One shaft carries everything that turns in a 100 W servo motor. Stations run rearward from the motor's mounting face.

- Gearhead: a clamp sleeve grips an 8 h6 end that stands 25 out.
- Front bearing 698 (8 bore, 6 wide) from -1.2, with an 8 mm circlip in front.
- Sixteen arc magnets of 7.5 mm inner radius, glued on from 11 to 41, with a 1.5 mm ring at each end. They need iron behind them.
- Brake hub: 8 bore, front face at 49, M3 set screw at 52.
- The brake's magnet surrounds the shaft from 64.5 to 91.5 with a 9 mm bore.
- Rear bearing 626 (6 bore, 6 wide) from 92.
- Code disc hub: 4 bore, front face at 102, M2 set screw at 105, adjustable by 0.6 each way. A magnet fills its bore from 108 and moves with it, so the shaft must end before 107.4.
- Both set screws are on the same side.
- Torque 0.95 N·m peak, up to 6,000 r/min. 3,000 a year.

Strength is easy: at the circlip groove, 7.6 mm across, 0.95 N·m gives 11 MPa. Concentric seats matter more, so the shaft is one piece of C45, turned at both ends, then in the middle against a centre, with journals and shaft end ground. Plain ends would give the centres nothing to run in, so each end has a centre hole of 60 degrees, with a 1 mm pilot, 2.1 mm across the mouth and 2 mm deep in all. The 4 mm tail sets its size: 0.6 of the end face is left around the mouth, and 1 mm of steel under the rear flat.

The diameters fall from the middle outward, so every ring, bearing and hub slides on from its own end. A 15 mm core from 9.5 to 42.5 carries magnets and end rings, 0.04 under size for glue, and the solid steel is their back iron. Shoulders of 10.5 mm on both sides stop the front bearing and the brake hub.

Through the brake the shaft is 7.98 mm, which leaves 0.5 to the magnet's bore. The bearing seats are 0.006 over size, to grip the inner rings.

Each set screw lands on a milled flat, so its burr cannot jam the hub. The rear flat is 3.4 long, which lets the 2 mm screw move the full 0.6 each way.

CAD program (CadQuery, mm):

```python
"""Rotor shaft."""

import cadquery as cq

SLIP = 0.02  # off a spigot in an H7 bore
SEAT = 0.006  # onto a journal, or off a bore, that grips a bearing ring
REGISTER = 0.006  # off the spigot that centres the code disc's hub
BOND = 0.04  # off a seat that is glued or set in sealant
BEARINGS = {"686": (6, 13, 5, 8.2), "6902": (15, 28, 7, 19.2), "698": (8, 19, 6, 11.5), "626": (6, 19, 6, 10.2)}
FRONT_BORE, _, FRONT_W, _ = BEARINGS["698"]
REAR_BORE = BEARINGS["626"][0]
FRONT_SHAFT_CLIP = (7.6, 0.9, 0.8, 10.6, 14)
MOTOR_AT = 66
MOTOR_FLANGE_T = 5
FRAME_L = 43
FRAME_AT = MOTOR_AT + MOTOR_FLANGE_T
BRAKE_HOUSING_AT = FRAME_AT + FRAME_L
STATOR_Z = 6
FRONT_Z = -1.2  # the front bearing's seat
REAR_Z = 44
STATOR_AT = FRAME_AT + STATOR_Z
SHEET_T = 0.5
SHEETS = 60
STACK_L = SHEET_T * SHEETS
CORE_D = 15
MAGNET_RING_T = 1.5
MOTOR_SHAFT_L, SHOULDER_D, TAIL_D = 25, 10.5, 4  # 8 h6 x 25
CORE_Z, CORE_END = STATOR_AT - MAGNET_RING_T - MOTOR_AT, STATOR_AT + STACK_L + MAGNET_RING_T - MOTOR_AT
BRAKE_HUB_Z, REAR_JOURNAL_Z = 49, BRAKE_HOUSING_AT + REAR_Z - MOTOR_AT
DISC_HUB_Z, DISC_SETTING, TAIL_L = 102, 0.6, 5.9  # the disc's hub slides DISC_SETTING each way before its set screw locks it
TAIL_Z = DISC_HUB_Z - DISC_SETTING
MOTOR_SHAFT = [(FRONT_BORE, -MOTOR_SHAFT_L, "C0.5"), (FRONT_BORE, FRONT_Z), (FRONT_BORE + SEAT, FRONT_Z), (FRONT_BORE + SEAT, FRONT_Z + FRONT_W),
               (SHOULDER_D, FRONT_Z + FRONT_W, "C0.2"), (SHOULDER_D, CORE_Z, "R0.8"),
               (CORE_D - BOND, CORE_Z, "C0.3"), (CORE_D - BOND, CORE_END, "C0.3"), (SHOULDER_D, CORE_END, "R0.8"), (SHOULDER_D, BRAKE_HUB_Z, "C0.2"),
               (FRONT_BORE - SLIP, BRAKE_HUB_Z), (FRONT_BORE - SLIP, REAR_JOURNAL_Z, "C0.3"), (REAR_BORE + SEAT, REAR_JOURNAL_Z), (REAR_BORE + SEAT, TAIL_Z, "C0.3"),
               (TAIL_D - REGISTER, TAIL_Z), (TAIL_D - REGISTER, TAIL_Z + TAIL_L, "C0.3")]
SET_SCREW_Z = 3
SHAFT_FLATS = [(BRAKE_HUB_Z + SET_SCREW_Z, 4, 3.5), (DISC_HUB_Z + SET_SCREW_Z, 3.4, 1.7)]  # middle, length, distance from the axis
CENTRE_D, CENTRE_MOUTH_D, CENTRE_DEPTH, CENTRE_ANGLE = 1, 2.1, 2, 60  # centre holes for turning and grinding, small enough for the tail


def turned(outside):
    """The half section of a turned piece: the outside from front to rear."""
    corners = [(0, outside[0][1]), *outside, (0, outside[-1][1])]
    points = [(c[0] / 2, c[1]) for c in corners]
    section = cq.Sketch().polygon([*points, points[0]])
    for d, z, edge in (c for c in corners if len(c) > 2):
        section.reset().vertices(cq.selectors.NearestToPointSelector((d / 2, z, 0)))
        if edge[0] == "C":
            section.chamfer(float(edge[1:]))
        else:
            section.fillet(float(edge[1:]))
    return section.reset()


shaft = cq.Workplane("XZ").placeSketch(turned(MOTOR_SHAFT)).revolve(360, (0, 0, 0), (0, 1, 0))

clip_groove = (
    cq.Workplane("XY", origin=(0, 0, FRONT_Z - FRONT_SHAFT_CLIP[1]))
    .circle(SHOULDER_D / 2)
    .circle(FRONT_SHAFT_CLIP[0] / 2)
    .extrude(FRONT_SHAFT_CLIP[1])
)
shaft = shaft.cut(clip_groove)

for z, length, depth in SHAFT_FLATS:
    shaft = shaft.cut(cq.Workplane("XY").box(2, SHOULDER_D, length).translate((-depth - 1, 0, z)))

for end in ("<Z", ">Z"):
    shaft = (
        shaft.faces(end)
        .workplane(origin=(0, 0, 0))
        .cskHole(CENTRE_D, CENTRE_MOUTH_D, CENTRE_ANGLE, depth=CENTRE_DEPTH)
    )

result = shaft
```
